A soft sealing sleeve turns in the conical bore of a gas valve, and this part carries it. From the plane of the ports, with forward positive, the sleeve fills -2 to 2 mm and has a 4.85 mm bore; the bore around it, 6.7 mm across at the ports, widens forward at a half angle of 10 degrees. A driver 7.8 mm across faces the part at -3.1 mm, with a slot 2.5 mm wide and 3.9 deep, 0.25 mm off centre. From the front, a 4 mm ball centred at 8.96 mm presses with 70 N, and from 4.1 mm on a 7.5 mm hole surrounds the part. It turns against up to 0.8 Nm a million times, may sink 0.8 mm with wear, and is lifted out for renewal; 2,000 a year.

420 stainless can be hardened against fatigue and is magnetic, so a technician can lift the rotor out with a magnet. The core is turned, its knurl is rolled before hardening, and its tab is milled.

A 4.9 mm shank takes the sleeve on a straight knurl. On a plain shank, 0.05 mm of press would carry only about 0.02 Nm, while the cone's friction on the sleeve can reach 0.2 Nm, so the sleeve could slip. That friction is about 80 N at the shank. Crests of 4.9 mm across would bite only 0.025 mm deep and load the sleeve's PTFE with about 26 MPa, and it yields at about 10 MPa. So the knurl has 32 crests at 0.5 mm pitch, rolled up to 5.1 mm across. They bite 0.125 mm deep over 3.1 mm of length, which brings the load down to about 6 MPa. The knurl swells the sleeve a little, so the sleeve's cone is finished on the core. A 7 mm head ahead of the sleeve takes the thrust. When the rotor has sunk 0.8 mm, the cone around the head's rear edge is still 7.12 mm wide, so the steel never touches the valve's bore.

The head ends at 7.4 mm in a 120 degree seat. The ball centres itself there and adds little friction.

The tab is 2.4 mm thick and enters the slot by 2.7 mm. It lies 0.25 mm off centre to match. Its root is the weakest place, so it has 0.5 mm radii and a shallow cove of 3 mm radius. I estimate 240 MPa there at 0.8 Nm, still to be tested, against about 440 MPa that the hardened steel endures.

The model, in FreeCAD:

```python
"""Rotor core."""

import math

import FreeCAD as App
import Part
from FreeCAD import Vector

BREAK, LEAD_IN = 0.3, 0.5  # edge break, lead-in chamfer
TAB_END, TAB_D, TAB_T, TAB_L, TAB_ROOT_R = -5.8, 4.8, 2.4, 3.5, 0.5
NECK_Z, NECK_D, NECK_R = -3, 4.6, 3  # a shallow cove; the rated 0.8 Nm gives 240 MPa here, and the hardened core endures 440
TAB_OFF = -0.25
CORE_D, ROTOR_D, ROTOR_END, BALL_SEAT_D, BALL_SEAT_ANGLE = 4.9, 7, 7.4, 2.6, 120
SEAL_L = 4
KNURL_D, KNURL_TEETH, KNURL_DEPTH = 5.1, 32, 0.2  # straight, 0.5 pitch, rolled up from the shank; the crests bite into the sleeve
KNURL_FROM, KNURL_TO = -SEAL_L / 2, SEAL_L / 2 - BREAK  # the roll stays clear of the head


def half_section(outside, inside):
    """The section of a turned piece; both outlines run toward +Z."""
    points = [Vector(d / 2, 0, z) for d, z in [*outside, *inside[::-1]]]
    return Part.Face(Part.makePolygon(points + points[:1]))


def barrel(d, z0, z1, edge=BREAK):
    """The outline of a cylinder with both edges chamfered; a negative edge makes it a bore."""
    return [(d - 2 * edge, z0), (d, z0 + abs(edge)), (d, z1 - abs(edge)), (d - 2 * edge, z1)]


def point_length(d, angle=118):
    return d / 2 / math.tan(math.radians(angle / 2))


TAB_ROOT = TAB_END + TAB_L
CORE_OUTSIDE = [*barrel(TAB_D, TAB_END, 0)[:2], (TAB_D, NECK_Z), (CORE_D, NECK_Z + LEAD_IN), (KNURL_D, KNURL_FROM + BREAK), (KNURL_D, KNURL_TO - BREAK),
                (CORE_D, SEAL_L / 2), (ROTOR_D, SEAL_L / 2),
                *barrel(ROTOR_D, 0, ROTOR_END, LEAD_IN)[2:]]
BALL_SEAT = [(0, TAB_END), (0, ROTOR_END - point_length(BALL_SEAT_D, BALL_SEAT_ANGLE)), (BALL_SEAT_D, ROTOR_END)]

core = half_section(CORE_OUTSIDE, BALL_SEAT).revolve(Vector(0, 0, 0), Vector(0, 0, 1), 360)

# the neck, which also leads the sleeve onto the knurl
core = core.cut(Part.makeTorus(NECK_D / 2 + NECK_R, NECK_R, Vector(0, 0, NECK_Z)))

# the knurl's valleys
r = KNURL_D / 2
corners = [Vector(r + KNURL_DEPTH, 0, KNURL_FROM), Vector(r, KNURL_DEPTH, KNURL_FROM),
           Vector(r - KNURL_DEPTH, 0, KNURL_FROM), Vector(r, -KNURL_DEPTH, KNURL_FROM)]
valley = Part.Face(Part.makePolygon(corners + corners[:1])).extrude(Vector(0, 0, KNURL_TO - KNURL_FROM))
core = core.cut([valley.rotated(Vector(0, 0, 0), Vector(0, 0, 1), i * 360 / KNURL_TEETH) for i in range(KNURL_TEETH)])

for side in (1, -1):  # the tab's flanks, each with a lead-in and a round root
    face, away = TAB_OFF + side * TAB_T / 2, side * ROTOR_D
    corners = [(face, TAB_ROOT - TAB_ROOT_R), (face, TAB_END + BREAK), (face - side * BREAK, TAB_END),
               (away, TAB_END), (away, TAB_ROOT), (face + side * TAB_ROOT_R, TAB_ROOT)]
    points = [Vector(x, -ROTOR_D, z) for x, z in corners]
    inset = TAB_ROOT_R * (1 - math.sqrt(0.5))
    root = Part.Arc(points[-1], Vector(face + side * inset, -ROTOR_D, TAB_ROOT - inset), points[0])
    outline = Part.Wire([*Part.makePolygon(points).Edges, root.toShape()])
    core = core.cut(Part.Face(outline).extrude(Vector(0, 2 * ROTOR_D, 0)))

result = core.removeSplitter()
Part.show(result)
```
